- Job: back of a toy-car wheel gearbox; carries motor, gears and vehicle fixings. 200,000 a year.
- Datum: axle axis; seam z = 0, +z toward the wheel; mm.
- Fixed 10 mm axle passes through.
- Output gear on that axis: bore tapering from 15.6 to 15.3 mm, z 14.6 to 30; hub radius 11.
- Gear pins, 5 mm, at (0, −39) and (0, −71.5), from z −3.9. Gear hubs end at z 7.3 and 3.7, each in a recess of radius 5.4 in its wheel.
- Wheels above: radius 26.6 from z 6.8; radius 24.9 from z 1.
- Motor at (−14, −47.3), face z −6.5: 10 mm boss, two M2.5 holes 16 apart, 27.6 body with a 28.8 flux ring from 3 behind the face. Face vents start at radius 8.3.
- Shell outline: radius 38.5 about the axle, 30 about the lower pin; wall 2.2. 2.9 mm screws at (±34.3, 21.5), (±31.5, −77.1), (±30, −23.5); the last pair enters shell posts at z 15.
- Vehicle: 5 mm pegs (±37.5, −74); 3 mm screw (0, 41.8).
- Loads: 7 N m stall; 100 N sideways, 44 behind the motor's face.
- Damp, greased.

One PP moulding holds the axle tube, the motor and the rear end of each pin, so their centres come from one tool. All features run along z and the mould opens straight.

- **Axle tube:** 10.3 mm at its waist, widening both ways for draft. Its outside is the output gear's journal. A closed shoulder at z 14.4 takes the hub's thrust; it is cored from the back to avoid a thick lump.
- **Ribs:** 1.3 mm thick, they brace the shoulder. Twin ties join it to the upper pin's boss, where the stalled mesh pushes the two apart.
- **Pin seats:** 7.4 and 11 mm deep, with a 4 mm land 0.08 mm under the pin's size.
- **Motor seat:** 100 N at 44 mm would lift the face off a pad small enough to clear the vents. A collar with twelve ribs therefore grips the flux ring over 7 mm. The screw heads sit in a sunk well, under the wheels.
- **Towers:** two, 15 mm high, carry the long screws.

The model, in CadQuery:

```python
"""Rear plate."""

import math
import cadquery as cq


def polar(radius, angle, centre=(0, 0)):
    return centre[0] + radius * math.cos(math.radians(angle)), centre[1] + radius * math.sin(math.radians(angle))


def lean(height, angle):
    return height * math.tan(math.radians(angle))


WALL = 2.2
RIB = 1.3
DRAFT = 1
FINE_DRAFT = 0.6  # bores, tubes and teeth
ROOT_R = 0.55  # in inside corners
LEAD_IN, HOLE_FLOOR, POCKET_CORNER = 0.4, 1.6, 0.9
MOTOR_STAGE = dict(module=0.7, pinion=10, wheel=70)
MIDDLE_STAGE = dict(module=1.25, pinion=11, wheel=41)
OUTPUT_STAGE = dict(module=2, pinion=8, wheel=31)


def centres(stage):
    return stage["module"] * (stage["pinion"] + stage["wheel"]) / 2


SECOND_AXIS = (0, -centres(OUTPUT_STAGE))
FIRST_AXIS = (0, SECOND_AXIS[1] - centres(MIDDLE_STAGE))
MOTOR_BEARING = 120  # the way from the first pin to the motor
MOTOR_AXIS = polar(centres(MOTOR_STAGE), MOTOR_BEARING, FIRST_AXIS)
HEAD_R, TAIL_R = 38.5, 30
SMALL_EDGE = 0.7
BLEND = 0.8
EAR_X, EAR_Y, EAR_R, EAR_HOLE = 37.5, -74, 6.5, 5.3  # for the vehicle's 5 mm pegs, or M4 screws to ISO 4762, whose heads clear the lugs
TOP_EAR_TIP = 45.5
TOP_EAR_R, TOP_EAR_HOLE = 3.7, 3.3  # for an ST2.9 or M3 screw, whose head clears the wall
TOP_EAR_Y = TOP_EAR_TIP - TOP_EAR_R
LUG_R = 3
LUG_OUT = 2
HEAD_LUG_ANGLE, TAIL_LUG_ANGLE = 32, -10
POST_X, POST_Y = 30, -23.5
HEAD_RIM_R, HEAD_RIM_BORE, HEAD_RIM_H = 4, 6, 0.8  # a low rim round each long screw's head
POST_R = 2.9
POST_Z = 15
LIP_W, LIP_H, LIP_PLAY = 1.4, 2, 0.15
LUGS = [(polar(radius + LUG_OUT, way, centre), way)
        for centre, radius, angle in (((0, 0), HEAD_R, HEAD_LUG_ANGLE), (FIRST_AXIS, TAIL_R, TAIL_LUG_ANGLE))
        for way in (angle, 180 - angle)]
POSTS = [(POST_X, POST_Y), (-POST_X, POST_Y)]
LUG_SCREWS = [place for place, way in LUGS]
EARS = [(EAR_X, EAR_Y), (-EAR_X, EAR_Y)]
CASE_SCREW_CLEAR = 3.3
MOTOR_SCREW_CLEAR = 2.7
PIN_D = 5
PIN_LAND = 4
PIN_GRIP = 0.08
BOSS_R = 4
BOSS_REAR_Z = -5.5
PIN_Z = BOSS_REAR_Z + HOLE_FLOOR
FIRST_Z, FLOAT, HUB_PROUD, LAYER_GAP = 1, 0.2, 0.5, 0.8
FIRST_FACE = 5
SECOND_FACE = 7
SECOND_Z = FIRST_Z + FIRST_FACE + LAYER_GAP
OUTPUT_Z = SECOND_Z + SECOND_FACE + LAYER_GAP
HUB_R = 4.4
GEAR_RIBS = 6
FIRST_HUB_SUNK = 3.2
SECOND_HUB_SUNK = 1
AXLE_BORE = 10.3  # slides on the vehicle's 10 mm axle
TUBE_R, TUBE_Z = 7.5, 30.5
TUBE_WAIST_Z = 15
THRUST_R = 11  # of the output gear's hub, and of the shoulder on the tube that it runs on
SHOULDER_Z, SHOULDER_WALL = OUTPUT_Z - FLOAT, 1.6
RIB_START_Z, RIB_END_Z = 11, 5  # the plate's ribs, at the shoulder and at the lip
TIE_Z, TIE_PITCH = SECOND_Z - LAYER_GAP, 5.5  # the ribs under the second wheel
POST_ANGLE = math.degrees(math.atan2(POST_Y, POST_X))
TUBE_RIBS = (0, HEAD_LUG_ANGLE, 180 - HEAD_LUG_ANGLE, 180, 180 - POST_ANGLE, POST_ANGLE)
MOTOR_Z = -6.5
MOTOR_TURN = 45
COLLAR_R, COLLAR_Z = 17.5, -18
COLLAR_BORE, COLLAR_RIBS, COLLAR_RIB_W, COLLAR_GRIP = 31, 12, 1.6, 0.08
PILOT_PLAY, WELL_R, WELL_W = 0.1, 14.5, 12.5
SEAT_T, AIR_GAP, PAD_R, PAD_W, PAD_L = 3.5, 1.5, 7, 7.5, 24
MOTOR_BOSS_D = 10
MOTOR_HOLES = 16
MOTOR_SCREWS = [polar(MOTOR_HOLES / 2, MOTOR_TURN + way, MOTOR_AXIS) for way in (90, 270)]
FLUX_D = 28.8
FLUX_FROM = -3


def teardrop(inset=0.0):
    """The case's outline: head and tail circles and their common tangents."""
    head, tail = HEAD_R - inset, TAIL_R - inset
    slant = math.degrees(math.asin((HEAD_R - TAIL_R) / -FIRST_AXIS[1]))
    return (
        cq.Workplane("XY")
        .moveTo(*polar(head, -slant))
        .threePointArc(polar(head, 90), polar(head, 180 + slant))
        .lineTo(*polar(tail, 180 + slant, FIRST_AXIS))
        .threePointArc(polar(tail, 270, FIRST_AXIS), polar(tail, -slant, FIRST_AXIS))
        .close()
    )


def ears():
    """The bar through both side ears, and the small ear on the head."""
    bar = cq.Workplane("XY").center(0, EAR_Y).slot2D(2 * EAR_X + 2 * EAR_R, 2 * EAR_R).extrude(-WALL)
    top = cq.Workplane("XY").center(0, TOP_EAR_Y - TOP_EAR_R).slot2D(4 * TOP_EAR_R, 2 * TOP_EAR_R, 90).extrude(-WALL)
    return bar.union(top)


def lugs():
    """The four screw lugs, each running from its screw into the wall."""
    bodies = cq.Workplane("XY")
    for place, way in LUGS:
        bodies = bodies.union(
            cq.Workplane("XY").center(*polar(-LUG_R, way, place)).slot2D(4 * LUG_R, 2 * LUG_R, way).extrude(-WALL)
        )
    return bodies


def section(*corners):
    """Half a section through Z, from (radius, z) corners, to be revolved."""
    return cq.Workplane("XZ").polyline(corners).close()


def cones(bottom, top, height, places):
    """Upright cones of those end radii, standing on the places."""
    cone = cq.Solid.makeCone(bottom, top, height)
    return cq.Workplane("XY").pushPoints(places).eachpoint(lambda place: cone.moved(place))


def circles_at(part, *centre):
    """The round edges about that point, the smallest first."""
    return (
        part.edges("%CIRCLE")
        .filter(lambda edge: (edge.arcCenter() - cq.Vector(*centre)).Length < 0.01)
        .sort(lambda edge: edge.radius())
    )


def cored_hole(diameter, depth, land=0.0):
    """A drafted hole from z = 0 to depth with a lead-in at its mouth. It has that diameter at its floor, and over a straight land there."""
    radius, down = diameter / 2, math.copysign(1, depth)
    mouth = radius + lean(abs(depth) - land - LEAD_IN, FINE_DRAFT)
    straight = [(radius, depth - down * land)] if land else []
    return section((0, 0), (mouth + LEAD_IN, 0), (mouth, down * LEAD_IN), *straight, (radius, depth), (0, depth)).revolve()


def tube_radius(z):
    """The outside of the axle tube, on which the output gear runs."""
    return TUBE_R + lean(TUBE_Z - z, FINE_DRAFT)


def across_collar(offset, z):
    """The outline of the well that crosses the motor collar, grown by offset."""
    radius, x = WELL_R + offset, WELL_W / 2 + offset
    y = math.sqrt(radius**2 - x**2)
    outline = (
        cq.Workplane("XY", origin=(*MOTOR_AXIS, z))
        .transformed(rotate=(0, 0, MOTOR_TURN))
        .moveTo(x, -y)
        .lineTo(x, y)
        .threePointArc((0, radius), (-x, y))
        .lineTo(-x, -y)
        .threePointArc((0, -radius), (x, -y))
        .close()
        .val()
    )
    return outline.fillet2D(RIB, outline.Vertices())


def loft(*outlines):
    return cq.Workplane(obj=cq.Solid.makeLoft(list(outlines), True))


def rib_row(start, way, length, count, height):
    """Parallel drafted ribs that run that way from the start."""
    return (
        cq.Workplane("XY", origin=(*start, 0))
        .transformed(rotate=(0, 0, way))
        .center(length / 2, 0)
        .rarray(1, TIE_PITCH, 1, count)
        .rect(length, RIB)
        .extrude(height, taper=DRAFT)
    )


def plate_ribs():
    """Ribs brace the axle tube's shoulder against the tooth load, and three of them carry the top ear"""
    reach = HEAD_R - WALL - LIP_PLAY - LIP_W / 2
    ribs = cq.Workplane("XY")
    for way, count in (*((way, 1) for way in TUBE_RIBS), (90, 3)):
        ribs = ribs.union(rib_row((0, 0), way, HEAD_R, count, RIB_START_Z))
    ribs = ribs.intersect(
        section((TUBE_R - RIB, 0), (reach, 0), (reach - lean(RIB_END_Z, DRAFT), RIB_END_Z),
                (THRUST_R + RIB, RIB_START_Z), (TUBE_R - RIB, RIB_START_Z)).revolve()
    )
    # Twin ties from the second pin's boss to the tube hold the last mesh at its centres; one more runs to each tower
    for place, count in (((0, 0), 2), *((post, 1) for post in POSTS)):
        x, y = place[0] - SECOND_AXIS[0], place[1] - SECOND_AXIS[1]
        ribs = ribs.union(rib_row(SECOND_AXIS, math.degrees(math.atan2(y, x)), math.hypot(x, y), count, TIE_Z))
    return ribs


def collar_ribs():
    """Ribs in the collar grip the flux ring, so that the motor can't rock; its cooling air passes between them"""
    grip, ring, mouth = (FLUX_D - COLLAR_GRIP) / 2, MOTOR_Z + FLUX_FROM, COLLAR_Z + SMALL_EDGE
    ribs = (
        cq.Workplane("YX", origin=(0, 0, -WALL))
        .polarArray(FLUX_D / 2, MOTOR_TURN + 180 / COLLAR_RIBS, 360, COLLAR_RIBS)
        .rect(COLLAR_R - grip + RIB, COLLAR_RIB_W)
        .extrude(-WALL - mouth, taper=FINE_DRAFT)
    )
    return ribs.cut(
        section((0, -WALL), (grip - lean(-WALL - ring, DRAFT), -WALL), (grip, ring), (grip, mouth + 2 * LEAD_IN),
                (grip + LEAD_IN, mouth), (0, mouth)).revolve()
    )


def make_rear_plate():
    bridge_z, seat_top = MOTOR_Z + AIR_GAP, MOTOR_Z + SEAT_T
    plate = teardrop().extrude(-WALL).union(ears()).union(lugs())
    for angle in (HEAD_LUG_ANGLE, 180 - HEAD_LUG_ANGLE):
        root = cq.Vector(*polar(HEAD_R, angle), -WALL / 2)
        plate = plate.edges("|Z").sort(lambda edge: (edge.Center() - root).Length)[:2].fillet(BLEND)
    plate = plate.faces("<Z").edges().fillet(SMALL_EDGE)
    # The lip locates the shell and keeps the grease in
    lip = (
        teardrop(WALL + LIP_PLAY)
        .extrude(LIP_H, taper=2 * DRAFT)
        .faces(">Z")
        .edges()
        .chamfer(LEAD_IN)
        .cut(teardrop(WALL + LIP_PLAY + LIP_W).extrude(LIP_H))
    )
    plate = plate.union(lip).union(plate_ribs())
    # Towers that carry the two long screws up to the shell's posts
    plate = plate.union(cones(POST_R + lean(POST_Z, FINE_DRAFT), POST_R, POST_Z, POSTS))
    plate = plate.cut(cones(CASE_SCREW_CLEAR / 2 + lean(POST_Z + WALL, FINE_DRAFT), CASE_SCREW_CLEAR / 2, POST_Z + WALL,
                            [(x, y, -WALL) for x, y in POSTS]))
    # Rims round those screws' heads
    rims = [(x, y, -WALL - HEAD_RIM_H) for x, y in POSTS]
    plate = plate.union(cones(HEAD_RIM_R - lean(HEAD_RIM_H, 4 * DRAFT), HEAD_RIM_R, HEAD_RIM_H, rims))
    plate = plate.cut(cones(HEAD_RIM_BORE / 2 + lean(HEAD_RIM_H, 4 * DRAFT), HEAD_RIM_BORE / 2, HEAD_RIM_H, rims))
    # Axle tube
    plate = plate.union(
        section((0, 0), (tube_radius(0), 0), (tube_radius(TUBE_Z - LEAD_IN), TUBE_Z - LEAD_IN),
                (TUBE_R - LEAD_IN, TUBE_Z), (0, TUBE_Z)).revolve()
    )
    # Its closed shoulder is the thrust face for the output gear's hub, and is cored out from the back
    plate = plate.union(cones(THRUST_R + lean(SHOULDER_Z, DRAFT), THRUST_R, SHOULDER_Z, [(0, 0)]))
    plate = plate.cut(pockets(TUBE_R - LEAD_IN, THRUST_R - SHOULDER_WALL, -WALL, SHOULDER_Z))
    waist = AXLE_BORE / 2
    back, front = waist + lean(TUBE_WAIST_Z + WALL, FINE_DRAFT), waist + lean(TUBE_Z - TUBE_WAIST_Z, FINE_DRAFT)
    plate = plate.cut(
        section((0, -WALL), (back + LEAD_IN, -WALL), (back, LEAD_IN - WALL), (waist, TUBE_WAIST_Z),
                (front, TUBE_Z - LEAD_IN), (front + LEAD_IN, TUBE_Z), (0, TUBE_Z)).revolve()
    )
    # Motor collar
    depth = -WALL - COLLAR_Z
    foot = [(*MOTOR_AXIS, COLLAR_Z)]
    collar = (
        cones(COLLAR_R - lean(depth, DRAFT), COLLAR_R, depth, foot)
        .cut(cones(COLLAR_BORE / 2 + lean(depth, FINE_DRAFT), COLLAR_BORE / 2, depth, foot))
        .faces("<Z")
        .edges()
        .fillet(SMALL_EDGE)
    )
    plate = plate.union(collar)
    plate = circles_at(plate, *MOTOR_AXIS, -WALL)[-1].fillet(ROOT_R)
    plate = plate.union(collar_ribs().translate((*MOTOR_AXIS, 0)))
    # The motor is screwed to a sunk bridge across the collar
    slope = lean(-WALL - bridge_z, DRAFT)
    plate = plate.union(loft(across_collar(WALL - slope, bridge_z), across_collar(WALL, -WALL)))
    # A pad round the pilot and the screws holds the motor's face off the bridge, so that all four vents are open
    bridge = cq.Workplane("XY", origin=(*MOTOR_AXIS, bridge_z))
    pad = cq.Workplane(bridge.plane).circle(PAD_R).extrude(-AIR_GAP)
    pad = pad.union(cq.Workplane(bridge.plane).slot2D(PAD_L, PAD_W, MOTOR_TURN + 90).extrude(-AIR_GAP))
    plate = plate.union(pad)
    # The bridge's well takes the screw heads under the first wheel
    plate = plate.cut(loft(across_collar(-slope, seat_top), across_collar(0, 0)))
    plate = plate.cut(cored_hole(MOTOR_BOSS_D + PILOT_PLAY, SEAT_T).translate((*MOTOR_AXIS, MOTOR_Z)))
    plate = plate.cut(cones(MOTOR_SCREW_CLEAR / 2 + lean(SEAT_T, FINE_DRAFT), MOTOR_SCREW_CLEAR / 2, SEAT_T,
                            [(*place, MOTOR_Z) for place in MOTOR_SCREWS]))
    # Pin bosses on the back
    for axis in (FIRST_AXIS, SECOND_AXIS):
        height = -WALL - BOSS_REAR_Z
        boss = cones(BOSS_R - lean(height, 2 * DRAFT), BOSS_R, height, [(*axis, BOSS_REAR_Z)])
        plate = plate.union(boss.faces("<Z").edges().fillet(SMALL_EDGE))
    # Thrust bosses and pin seats inside
    for axis, hub_z in ((FIRST_AXIS, FIRST_Z + FIRST_HUB_SUNK), (SECOND_AXIS, SECOND_Z + SECOND_HUB_SUNK)):
        face = hub_z - HUB_PROUD - FLOAT
        plate = plate.union(cones(HUB_R, HUB_R - lean(face, DRAFT), face, [axis]))
        plate = plate.cut(cored_hole(PIN_D - PIN_GRIP, PIN_Z - face, PIN_LAND).translate((*axis, face)))
    roots = [circles_at(plate, *FIRST_AXIS, z)[0].val() for z in (0, -WALL)]
    plate = plate.newObject(roots).fillet(ROOT_R)
    # Holes for the case screws and in the ears
    for places, diameter in ((LUG_SCREWS, CASE_SCREW_CLEAR), (EARS, EAR_HOLE), ([(0, TOP_EAR_Y)], TOP_EAR_HOLE)):
        plate = plate.cut(cq.Workplane("XY").pushPoints(places).circle(diameter / 2).extrude(-WALL))
    return plate


def sector(inner, outer, z, inset):
    """The room between two neighbouring ribs inside the axle tube's shoulder."""
    inner, outer, side = inner + inset, outer - inset, RIB / 2 + inset
    pitch = 360 / GEAR_RIBS
    inner_from, outer_from = (math.degrees(math.asin(side / radius)) for radius in (inner, outer))
    room = (
        cq.Workplane("XY", origin=(0, 0, z))
        .moveTo(*polar(outer, outer_from))
        .threePointArc(polar(outer, pitch / 2), polar(outer, pitch - outer_from))
        .lineTo(*polar(inner, pitch - inner_from))
        .threePointArc(polar(inner, pitch / 2), polar(inner, inner_from))
        .close()
        .val()
    )
    return room.fillet2D(POCKET_CORNER - inset, room.Vertices())


def pockets(inner, outer, z, depth):
    """The ring of pockets that cores the shoulder, open at z."""
    pocket = (
        loft(sector(inner, outer, z, 0), sector(inner, outer, z + depth, lean(depth, FINE_DRAFT)))
        .faces(">Z")
        .edges()
        .fillet(ROOT_R)
        .val()
    )
    return cq.Workplane("XY").polarArray(0, 0, 360, GEAR_RIBS).eachpoint(lambda place: pocket.moved(place))


result = make_rear_plate()
```
